In a turbomolecular pump's inlet, a support must hold a central post above the 100 mm rotor and still let the gas through. Heights count from the top face of the ring it stands on, which is 101.5 mm inside and has a step 105.95 mm across and 1.8 mm high: the rotor ends at 0.5 mm, a wave spring 99 to 107 mm across presses down with 200 N at 8 mm, and the housing's 108 mm bore narrows to 96 mm at 10 mm. The post, adjustable in height, has an 8.97 mm pilot from 0.8 to 4.3 mm and an M8 x 0.75 thread from 5.8 to 17.8 mm with a 4 mm lock nut; magnets push it up with 46 N, a knock pushes it sideways with 90 N at 18.2 mm below the datum, and 300 are needed yearly.

Gas wants an open inlet, while the post wants a stiff mount. Three arms, 5 mm wide, are my compromise: they cover 3 x 5 x 36 = 540 mm², or 8% of the opening between the hub and the 96 mm rim. They're 7.5 mm deep, since depth costs no opening. If one arm took the whole knock, it would see 90 x 23.5 = 2,100 N mm on a section modulus of 47 mm³, or 45 MPa, far below the yield of 6061.

I turn the part from 6061 aluminium and mill the windows with 4.5 mm corner radii. The rim is 107.96 mm across, so the housing's bore centres it, and its 106 mm recess nests over the ring's step. The spring's 200 N easily outweighs the magnets' 46 N; a low land centres the spring.

The arms clear the rotor by 1 mm. In the hub, a 9 mm bore centres the post, and 8.5 mm of thread sets its height.

CAD program (FreeCAD, mm):

```python
"""Spider. z = 0 is the arms' underside, 1.5 mm above the top face of the ring it stands on."""

import FreeCAD as App
import Part
from FreeCAD import Vector


def steps(z, *lands):
    """Lathe profile [(diameter, z), ...] from z upward; each land is (diameter, z at which it ends)."""
    starts = [z] + [end for _, end in lands]
    return [p for start, (d, end) in zip(starts, lands) for p in ((d, start), (d, end))]


STACK_BORE = 108
THROAT_D = 96
SHEET = 0.5
SPACER_ID = 101.5
CUFF_D, CUFF_H = 106, 2  # the recess over the ring's step is CUFF_H - SHEET deep
SKIRT = 1.5  # from the arms' underside down to the ring's top face
SPIDER_T, SPRING_SEAT, SPIDER_HUB, SPIDER_HUB_H, ARM_W, WINDOW_R, PILOT_D, PILOT_DEEP = 7.5, 6.5, 22, 12, 5, 4.5, 9, 3.5
POST_THREAD = 8
WAVE_ID = 99
SPIDER_LOW = SHEET - SKIRT - CUFF_H  # lower edge of the rim, round the ring's step
SPIDER_OUT = steps(SPIDER_LOW, (STACK_BORE - 0.04, SPRING_SEAT), (WAVE_ID - 0.6, SPIDER_T), (SPIDER_HUB, SPIDER_HUB_H))
SPIDER_IN = steps(SPIDER_LOW, (CUFF_D, -SKIRT), (SPACER_ID, 0), (PILOT_D, PILOT_DEEP), (POST_THREAD, SPIDER_HUB_H))


def section(outside, inside):
    """Half section between two lathe profiles."""
    points = [Vector(d / 2, 0, z) for d, z in outside + inside[::-1]]
    return Part.Face(Part.makePolygon(points + points[:1]))


def spider_windows():
    windows = Part.makeCylinder(THROAT_D / 2, SPIDER_T)
    windows = windows.cut(Part.makeCylinder(SPIDER_HUB / 2 + 1, SPIDER_T))
    arm = Part.makeBox(THROAT_D, ARM_W, SPIDER_T, Vector(0, -ARM_W / 2, 0))
    for angle in (0, 120, 240):
        windows = windows.cut(arm.rotated(Vector(0, 0, 0), Vector(0, 0, 1), angle))
    corners = [e for e in windows.Edges if e.BoundBox.ZLength > SPIDER_T / 2]
    return windows.makeFillet(WINDOW_R, corners)


spider = section(SPIDER_OUT, SPIDER_IN).revolve(Vector(0, 0, 0), Vector(0, 0, 1), 360)
spider = spider.cut(spider_windows())

result = spider
Part.show(result)
```
